This is the outer skin of the right rear roof pillar on a small flying car. Datum: x forward from mid-wheelbase, y left, z up from the ground.

- The skin turns from the back, at y -310, to the flat side at y -410.
- At y -310 it passes through (x, z) -602, 945; -687, 1388; -820, 1563; -791, 1673; -708, 1745; -410, 1756.
- The flat side begins at -535, 945; -621, 1388; -679, 1568; -697, 1637; -643, 1662; -405, 1657.
- It starts at z 790 and meets the next panel at x -446.
- The door opening's edge runs from (-487, 790) to (-641, 1585), then forward at z 1585, with a corner radius of 140.
- Steel tubes behind the side have their faces at y -405.
- A rotor arm, 75 in diameter, leaves level at z 1678, 45 degrees rearward, through the corner; its axis crosses y -410 at x -750.
- Outdoors, 0 to 35 °C. Five a year.

At five a year, a doubly curved skin has to come from a cheap tool, so I vacuum-form it in ABS and trim it afterwards. The wall is 3 mm. Its inner face then lies at y -407, which leaves 2 mm to the steel.

That space is for foam tape. Over 35 degrees, a panel 965 high grows about 2.6 mm more than the frame, or 1.3 each way from its middle. Soft tape lets it move, where a hard glue line or tight screws would make it buckle.

The panel is one piece from the belt over the roof's corner to the front seam, so no joint crosses the pillar. The door opening is trimmed out of its flat side.

The arm's hole is 84 x 84 seen from the side, with rounded corners. It clears the tube by 4.5 above and below, so the arm's bending isn't passed into the skin at once.

CAD program (FreeCAD, mm):

```python
"""Pillar panel right."""

import math
import FreeCAD as App
import Part
from FreeCAD import Vector

WALL = 3
SEAM = 0.18
CABIN_Y, STRIP_Y = 410, 310  # cabin side, edge of the middle panels
BELT_Z = 790
SEAM_X = -446
CABIN = [
    (-554, 700, -488, 700, -18, 0), (-574, 800, -507, 800, -18, 0), (-630, 1090, -563, 1090, -18, 0),
    (-680, 1350, -614, 1350, -18, 0), (-694, 1425, -628, 1425, -18, 0), (-745, 1490, -642, 1495, -18, -4),
    (-822, 1535, -668, 1545, -16, -4), (-818, 1590, -690, 1590, -14, 0), (-797, 1640, -698, 1625, -14, 0),
    (-785, 1705, -696, 1648, -14, 4), (-755, 1742, -675, 1662, -8, 8), (-660, 1748, -610, 1662, 0, 9),
    (-480, 1755, -470, 1658, 0, 9), (-340, 1756, -340, 1656, 0, 9), (60, 1754, 60, 1656, 0, 9),
    (280, 1748, 245, 1656, 4, 10), (390, 1716, 320, 1648, 14, 12), (468, 1644, 376, 1608, 26, 14),
    (598, 1468, 480, 1468, 34, 14), (863, 1100, 745, 1100, 38, 14), (1080, 800, 962, 800, 38, 12),
    (1150, 703, 1018, 722, 38, 4), (1112, 635, 1012, 650, 38, -4), (1062, 570, 992, 570, 38, 0)]
PILLAR_LEAN = 11
SCREEN_LEAN = 36
DOOR_TOP_Z = 1585
REAR_ARM_HOLE = [(-771, 1636, 34), (-687, 1636, 46), (-687, 1720, 30), (-771, 1720, 44)]


def pillar_x(z):
    return -487 - (z - BELT_Z) * math.tan(math.radians(PILLAR_LEAN))


def screen_x(z):
    return 373 + (DOOR_TOP_Z - z) * math.tan(math.radians(SCREEN_LEAN))


DOOR_CUT = [(pillar_x(BELT_Z - 200), BELT_Z - 200, 0), (pillar_x(DOOR_TOP_Z), DOOR_TOP_Z, 140), (screen_x(DOOR_TOP_Z), DOOR_TOP_Z, 150),
            (screen_x(770), 770, 20), (905, 722, 10), (905, BELT_Z - 200, 0)]


def blend(rows, t):
    """The smooth curve that the rows guide: at a whole t it lies midway between rows t and t + 1."""
    k = min(max(int(t), 0), len(rows) - 3)
    f = t - k
    return [(1 - f) ** 2 * (u + v) / 2 + 2 * f * (1 - f) * v + f * f * (v + w) / 2 for u, v, w in zip(*rows[k:k + 3])]


def steps(a, b, count):
    return [a + (b - a) * i / count for i in range(count + 1)]


def stations(surface, a, b, s, step=28):
    """Places from a to b along a surface: at least five to a row, and about a step apart."""
    ends = [a, *range(math.floor(a) + 1, math.ceil(b)), b]
    return [t for p, q in zip(ends, ends[1:]) for t in steps(p, q, max(round(5 * (q - p)), round((surface(q, s) - surface(p, s)).Length / step), 1))[:-1]] + [b]


def cabin(t, s):
    """The cabin's skin: s runs from 0 in the middle over 1 at STRIP_Y to 2 on the flat side; below 0 on the right."""
    x, z, flat_x, flat_z, crown_x, crown_z = blend(CABIN, t)
    edge, crown, f = Vector(x, STRIP_Y, z), Vector(crown_x, 0, crown_z), abs(s) - 1
    if f <= 0:
        return Vector(x, STRIP_Y * s, z) + crown * (1 - s * s)
    corner = Vector(x, CABIN_Y, z) - crown * (2 * (CABIN_Y - STRIP_Y) / STRIP_Y)
    p = edge * (1 - f) ** 2 + corner * (2 * f * (1 - f)) + Vector(flat_x, CABIN_Y, flat_z) * (f * f)
    return Vector(p.x, math.copysign(p.y, s), p.z)


def lifted(surface, t, s, lift):
    """The point that lies lift outside the surface; t runs clockwise as seen from the right, s toward the left."""
    e = 1e-4
    normal = (surface(t + e, s) - surface(t - e, s)).cross(surface(t, s + e) - surface(t, s - e))
    return surface(t, s) + normal * (lift / normal.Length)


def patch(surface, ts, ss, lift):
    """A loft through the surface's sections."""
    sections = []
    for t in ts:
        curve = Part.BSplineCurve()
        curve.interpolate(Points=[lifted(surface, t, s, lift) for s in ss], Parameters=ss)
        sections.append(Part.Wire([curve.toShape()]))
    return Part.makeLoft(sections, False, False, False, 8).Faces[0]


def rim_edge(face, surface, t, s):
    place = Part.Vertex(surface(t, s))
    return min(face.Edges, key=lambda edge: edge.distToShape(place)[0])


def panel(surface, ts, ss, flat):
    """A wall under a surface. flat: a corner (x, z) up to which the cabin's flat side is filled in."""
    skins = [patch(surface, ts, ss, h) for h in (0, -WALL)]
    middle_t, middle_s = ts[len(ts) // 2], ss[len(ss) // 2]
    rims = [[rim_edge(skin, surface, *at) for skin in skins] for at in ((ts[0], middle_s), (ts[-1], middle_s), (middle_t, ss[0]), (middle_t, ss[-1]))]
    edges = rims.pop()
    closing = []
    for end in (0, 1):
        points = [edge.Vertexes[end].Point for edge in edges]
        closing.append([Part.makeLine(p, Vector(flat[0], p.y, flat[1])) for p in points])
    skins += [Part.Face(Part.Wire([edge, first, last])) for edge, first, last in zip(edges, *closing)]
    rims += closing
    shell = Part.makeCompound(skins + [Part.makeRuledSurface(*pair) for pair in rims])
    shell.sewShape()
    return Part.makeSolid(shell.Shells[0])


def trimmed(x, y, z):
    """The box between a panel's seams."""
    return Part.makeBox(x[1] - x[0] - SEAM, y[1] - y[0] - SEAM, z[1] - z[0] - SEAM,
                        Vector(x[0] + SEAM / 2, y[0] + SEAM / 2, z[0] + SEAM / 2))


def outline(corners):
    """A face through corners (x, z) or (x, z, radius)."""
    radii = [c[2] if len(c) > 2 else 0 for c in corners]
    points, edges, ends = [Vector(c[0], 0, c[1]) for c in corners], [], []
    for a, p, b, r in zip(points[-1:] + points, points, points[1:] + points[:1], radii):
        u, v = (a - p).normalize(), (b - p).normalize()
        half = u.getAngle(v) / 2
        ends.append((p + u * (r / math.tan(half)), p + (u + v).normalize() * (r / math.sin(half) - r), p + v * (r / math.tan(half))))
    for (a, middle, b), following, r in zip(ends, ends[1:] + ends[:1], radii):
        if r:
            edges.append(Part.Arc(a, middle, b).toShape())
        if (following[0] - b).Length > 1e-6:
            edges.append(Part.makeLine(b, following[0]))
    return Part.Face(Part.Wire(edges))


RIM = steps(0.92, 2, 14)


def make_pillar_panel_left():
    part = panel(cabin, stations(cabin, 0, 12, 1), RIM, flat=(-380, 700))
    part = part.common(trimmed(x=(-900, SEAM_X), y=(STRIP_Y, 500), z=(BELT_Z, 1800)))
    for corners in (DOOR_CUT, REAR_ARM_HOLE):
        part = part.cut(outline(corners).extrude(Vector(0, 700, 0)))
    return part


piece = make_pillar_panel_left()

result = piece.mirror(Vector(0, 0, 0), Vector(0, 1, 0))
Part.show(result)
```
